- Floor of a robot's camera head, and the part that the head turns on as it pans.
- Datum: pan axis, heights from the tilt axis below.
- Pan bearing: sealed crossed roller, 20 x 36 x 8, from 27 to 35. Its inner ring sits on a fixed post; this part holds the outer ring.
- Head shell: a box 96 x 84 that stands on this floor at 39, with M2.5 threads at (±44.5, ±38.5).
- Inner frame: four legs that stand at 39, M2.5 threads at (±25, -10) and (±25, 22). Three of its fingers reach down to 35.1 over the bearing's outer ring.
- Below, the fork that carries the head reaches up to 18.
- The head weighs about 1.2 kg and gets knocked; rain from all sides.
- 300 a year.

Two things have to be true here: the bearing's seat and the face that the shell stands on. Milling both from one piece of 6061 plate gives that without a joint.

The floor is 96 x 84, like the shell, and 3 mm thick. That would be too thin to hold an 8 mm bearing, so a boss of 44 hangs under it, down to 26. It leaves 4 mm of wall round the bearing and 8 mm of air over the fork.

The seat is bored from above to 35.98, a light press, and ends on a lip 1 mm thick with a hole of 32. The bearing is pressed in from the head's side and rests on the lip. The bore stays open above it, so the frame's fingers can reach down and keep the ring from climbing out.

Eight holes of 2.9 take the M2.5 screws from below: four for the shell, four for the frame. All can be reached without opening the head.

The floor has no groove for a gasket, so rain is kept out by other means. The bearing's own seals close the hole of 32. The shell's rim and the frame's four legs are set in liquid sealant, which also stops water that creeps up past the screws.

CAD program (CadQuery, mm):

```python
"""Head base."""

import cadquery as cq

CLEAR = {2: 2.4, 2.5: 2.9, 3: 3.4, 4: 4.5, 5: 5.5, 8: 8.4}  # ISO 273
LEAD = 0.5  # lead-in chamfers
SEAT = {d: d - (0.01 if d < 30 else 0.02) for d in (14, 16, 19, 23, 24, 26, 27, 28, 36, 37, 42, 58)}  # ISO 286 N7, for the outer rings of bearings
PAN_BEARING = (20, 36, 8)
PAN_BEARING_Z = 27
HEAD_L, HEAD_W, HEAD_Z, HEAD_FLOOR_Z = 96, 84, (39, 131), 36
HEAD_SCREWS = [(s * 44.5, t * 38.5) for s in (-1, 1) for t in (-1, 1)]
BRIDGE_SCREWS = [(-25, -10), (25, -10), (-25, 22), (25, 22)]


def plan(z):
    return cq.Workplane("XY", origin=(0, 0, z))


plate = plan(HEAD_FLOOR_Z).rect(HEAD_L, HEAD_W).extrude(HEAD_Z[0] - HEAD_FLOOR_Z).edges("|Z").fillet(3)
boss = plan(PAN_BEARING_Z - 1).circle(44 / 2).extrude(HEAD_FLOOR_Z - PAN_BEARING_Z + 1)

base = (
    plate.union(boss)
    # A bore with a lead-in.
    .faces(">Z").workplane(origin=(0, 0, HEAD_Z[0]))
    .cboreHole(32, SEAT[PAN_BEARING[1]], HEAD_Z[0] - PAN_BEARING_Z)
    .faces(">Z").edges(cq.selectors.RadiusNthSelector(-1)).chamfer(LEAD)
    .faces(">Z").workplane(origin=(0, 0, HEAD_Z[0]))
    .pushPoints(HEAD_SCREWS + BRIDGE_SCREWS)
    .hole(CLEAR[2.5])
)

result = base
```
